Each end of a wiper strip rolls on a small ball bearing, and a stub has to carry that bearing. One design must serve both ends. Distances count outward from the strip's end; heights from its underside.

- Strip: ABS, 3 thick. The bearing's axis lies level with its underside.
- Bearing, right end: 5 x 16 x 5, inner ring 8.5 across. Left end: 5 x 13 x 4, inner ring 7.6, with a 1 mm shim inboard. Either stack starts at 9 and is 5 wide. The outer ring turns.
- Beyond it, a washer (right) or a guide shoe (left) must clamp the inner ring with an M3 screw.
- Under the strip, a floating pad leaves a notch 11 wide about the axis, reaching 30 inboard.
- Load: about 2 N down; at the left also 16 N along the axis.
- Wet, outdoors. 100 a year.

With the bearing's axis level with the strip's underside, half of a round bar can lie flat under the strip. The stub is turned from 8 mm bright bar of 303 stainless, which cuts well and resists the water. Its inner 25 mm is then milled down to the axis.

The flat leaves 4 mm of steel with two M3 threads 11 mm apart, so the stub cannot swing. Where the full round begins, its shoulder meets the strip's end and sets the distance. The 8 mm width leaves 1.5 mm on each side in the pad's notch.

The bar steps down to 7 mm ahead of the bearing, less than either inner ring, so it touches neither seal nor outer ring. The seat is 4.98 mm, a slip fit, which is enough because the outer ring turns. It is 4.7 mm long for a 5 mm stack, so that the clamp bears on the ring and not on the stub. A ball bearing of this size may be up to 0.12 mm narrow, which leaves a stack of 4.88 mm. On a seat of 4.9 mm the clamp would then stop on the stub, 0.02 mm short of the ring; at 4.7 mm it stays 0.18 mm clear of the stub. The tip is tapped M3, 7 mm deep.

The part in CadQuery (millimetres):

```python
"""Axle. Along z, from the shoulder that meets the strip's end; the flat faces +y."""

import math
import cadquery as cq

CORE = {2: 1.6, 3: 2.5}  # tap drills
DRILL_POINT = 118
AXLE_D = 8
AXLE_FLAT = 25
AXLE_NECK_D = 7
AXLE_NECK_FROM = 3
AXLE_SCREWS = (-19, -8)
BEARING_BORE, SEAT_FROM, SEAT_L, AXLE_EDGE = 5, 9, 4.7, 0.3  # for sealed stainless 625 and 695 bearings, clamped by a screw in the axle's tip
SEAT_D = BEARING_BORE - 0.02  # the outer rings turn, so the inner ones slip on
AXLE_END = SEAT_FROM + SEAT_L  # short of the narrowest stack, 4.88
TIP_TAP_DEPTH = 7
TIP_DRILL_DEPTH = 9


def point_length(d):
    return d / 2 / math.tan(math.radians(DRILL_POINT / 2))


def blind_hole(d, depth, thread=0, thread_depth=0):
    """A drilled hole down from z = 0, tapped if a thread is given."""
    mouth = [(thread / 2, 0), (thread / 2, -thread_depth), (d / 2, -thread_depth)] if thread else [(d / 2, 0)]
    return (
        cq.Workplane("XZ")
        .polyline([(0, 0), (0, -depth - point_length(d)), (d / 2, -depth), *mouth[::-1]])
        .close()
        .revolve(360, (0, 0, 0), (0, 1, 0))
    )


TIP_HOLE = blind_hole(CORE[3], TIP_DRILL_DEPTH, 3, TIP_TAP_DEPTH)

half = [
    (0, -AXLE_FLAT),
    (AXLE_D / 2, -AXLE_FLAT),
    (AXLE_D / 2, AXLE_NECK_FROM),
    (AXLE_NECK_D / 2, AXLE_NECK_FROM + (AXLE_D - AXLE_NECK_D) / 2),
    (AXLE_NECK_D / 2, SEAT_FROM),
    (SEAT_D / 2, SEAT_FROM),
    (SEAT_D / 2, AXLE_END - AXLE_EDGE),
    (SEAT_D / 2 - AXLE_EDGE, AXLE_END),
    (0, AXLE_END),
]
flat = cq.Workplane("XY").box(AXLE_D, AXLE_D, AXLE_FLAT, centered=(True, False, False)).translate((0, 0, -AXLE_FLAT))
screws = cq.Workplane("XZ").pushPoints([(0, z) for z in AXLE_SCREWS]).circle(3 / 2).extrude(AXLE_D, both=True)

axle = (
    cq.Workplane("XZ")
    .polyline(half)
    .close()
    .revolve(360, (0, 0, 0), (0, 1, 0))
    .cut(flat)
    .cut(screws)
    .cut(TIP_HOLE.translate((0, 0, AXLE_END)))
)

result = axle
```
